- Forms the lower edge of a lifting hood, ties its two side tubes together and holds the handle.
- Datum: Z = 0 at the hood's lower edge, Y = 0 at the front of the side tubes, X = 0 midway between them.
- Side tubes: 20 mm square steel, centred at X = ±291, ending at Z = 4.
- A dark pane, 3 mm thick, lies on the same tube faces and ends at Z = 65.5.
- The opening between the fixed posts is 608 mm wide.
- Handle: bought pocket type with a 104 x 44 mm flange and a 93.6 x 33.6 mm body. Its barbs catch 1.5 mm behind the flange.
- Load: 100 N pull on the handle, straight out.
- Number needed: 300 a year. Indoors, handled all day.

A straight pull bends the rail between two tubes with 562 mm of free length. Flat 1.5 mm sheet would give way by centimetres, so I fold a 20 mm flange backwards along the lower edge. The angle then bends about 0.6 mm under 100 N. The handle's middle lies 34 mm above the flange, so the pull also twists the angle, with 100 x 34 / 2 = 1,700 N mm toward each tube. Over 281 mm, with a torsion constant of 94 mm4, that is 1,700 x 281 / (80,000 x 94) = 0.064 rad, or 2.2 mm more at the handle. It gives about 2.8 mm in all and springs back, as the twist adds a shear stress of only 1,700 x 1.5 / 94 = 27 MPa. At the handle's cut-out, the weakest section, the stress is 14,050 x 15.5 / 2,540 = 86 MPa.

The handle's barbs set the sheet at 1.5 mm. DC01 bends cleanly at that thickness and welds to the tubes. The face is 65 mm high, which leaves 0.5 mm below the pane, and 602 mm long, which leaves 3 mm to each post. The 94 x 34 mm cut-out sits at mid-length. The flange also covers the open ends of the tubes, all but the rear 1.5 mm.

Blank and cut-out are laser cut together, and one bend finishes the shape. Powder coating follows welding.

CAD program (FreeCAD, mm):

```python
"""Hood rail, drawn in the machine's coordinates: the brief's datum lies at X = -68, Y = -707, Z = 985."""

import FreeCAD as App
import Part
from FreeCAD import Vector

BODY_Y = 710
POST_X, COLUMN_X = -372, 236  # the opening between the left post and the column
MID_X = (POST_X + COLUMN_X) / 2
SKIN = 1.5
GAP = 3
PANEL_X = (POST_X + GAP, COLUMN_X - GAP)  # doors and hoods
HANDLE_HOLE = (94, 34)
HOOD_Z, BAND_Z, HOOD_HANDLE_Z, PANE_T = 985, 1050, 1020, 3
BOW = 20
BOW_Y = -BODY_Y + PANE_T + BOW / 2


def handle_hole(y, z):
    width, height = HANDLE_HOLE
    corner = Vector(MID_X - width / 2, y - 1, z - height / 2)
    hole = Part.makeBox(width, SKIN + 2, height, corner)
    corners = [e for e in hole.Edges if e.BoundBox.YLength > SKIN]
    return hole.makeFillet(2, corners)


def round_bend(shape, y, z, radius):
    middle = Vector(MID_X, y, z)
    edges = [e for e in shape.Edges if e.CenterOfMass.distanceToPoint(middle) < 0.01]
    return shape.makeFillet(radius, edges)


face = BOW_Y - BOW / 2 - SKIN
profile = [
    (face, BAND_Z),
    (face, HOOD_Z),
    (face + 20, HOOD_Z),
    (face + 20, HOOD_Z + SKIN),
    (face + SKIN, HOOD_Z + SKIN),
    (face + SKIN, BAND_Z),
]
points = [Vector(PANEL_X[0], y, z) for y, z in profile]
rail = Part.Face(Part.makePolygon(points + points[:1])).extrude(Vector(PANEL_X[1] - PANEL_X[0], 0, 0))
rail = round_bend(rail, face, HOOD_Z, 2 * SKIN)
rail = round_bend(rail, face + SKIN, HOOD_Z + SKIN, SKIN)
rail = rail.cut(handle_hole(face, HOOD_HANDLE_Z))

result = rail
Part.show(result)
```
